Four heating rods of a 1200 W, 230 V heater work in parallel. This part joins the four tags of one polarity to a single supply lead. Datum: the heater's centre plane, x along the row.

- Tags: phosphor bronze, 3 mm high and 0.3 mm thick, at x = -32.7, -9.8, 13.1 and 36.0 mm, on one line. They reach 1.2 mm forward of the part's rear face.
- Lead: 0.75 mm² copper, arriving at x = 0.
- Support: two plastic ribs at x = ±22.9 mm with slots 1.05 mm wide at the floor; the floors lie 3.3 mm from the tags' centre line.
- The tags of the other polarity lie on a parallel line 12.6 mm away; at least 3 mm of air must remain between the two poles.
- Current: 5.2 A in all, 1.3 A per tag.
- Joints must last beside a hot heater without retightening.
- 40,000 a year.

Joints that can't be retightened in the heat should be welded. I use laser spots, which need a metal without zinc, since zinc would boil out of the weld. Phosphor bronze fits and matches the tags.

The bar is blanked from 0.6 mm strip in a compound die, 71.5 mm long and 6 mm high. That height leaves 12.6 - 6 = 6.6 mm to the opposite bar, and it fits the ribs' slots with 0.3 mm to spare at the floor. Beside a tag's slot 1.5 mm² remains, and at most half the current, 2.6 A, passes there: 1.7 A/mm².

Four slots, 3.5 x 0.5 mm, drop over the tags with a little play for the row's scatter. The tags then stand 0.6 mm proud, which gives the laser metal to melt. A 1.4 mm hole at x = 0 takes the lead's strands, so the current splits evenly to both sides.

CAD program (CadQuery, mm):

```python
"""Bus bar."""

import cadquery as cq

TUBES = 4
TUBE_W = 6
CHIP_T = 3
ELECTRODE_T = 0.3
TAG_W = 3
FIN_H = 8
PLATE_T = 0.5
BOND = 0.1
BUS_L = 71.5
BUS_W = 6
BUS_T = 0.6
BUS_HOLE = 1.4
TAG_SLOT = 0.5
TUBE_PITCH = TUBE_W + 2 * FIN_H + PLATE_T + 4 * BOND
ELECTRODE_X = (CHIP_T + ELECTRODE_T) / 2
TUBE_XS = [(k - (TUBES - 1) / 2) * TUBE_PITCH for k in range(TUBES)]

bar = (
    cq.Workplane("XY", origin=(ELECTRODE_X, 0, 0))
    .box(BUS_L, BUS_W, BUS_T, centered=(True, True, False))
    .edges("|Z")
    .fillet(1)
    .faces(">Z")
    .workplane(origin=(0, 0, 0))
    .hole(BUS_HOLE)
    .pushPoints([(x + ELECTRODE_X, 0) for x in TUBE_XS])
    .slot2D(TAG_W + TAG_SLOT, TAG_SLOT, 90)
    .cutThruAll()
)

result = bar
```
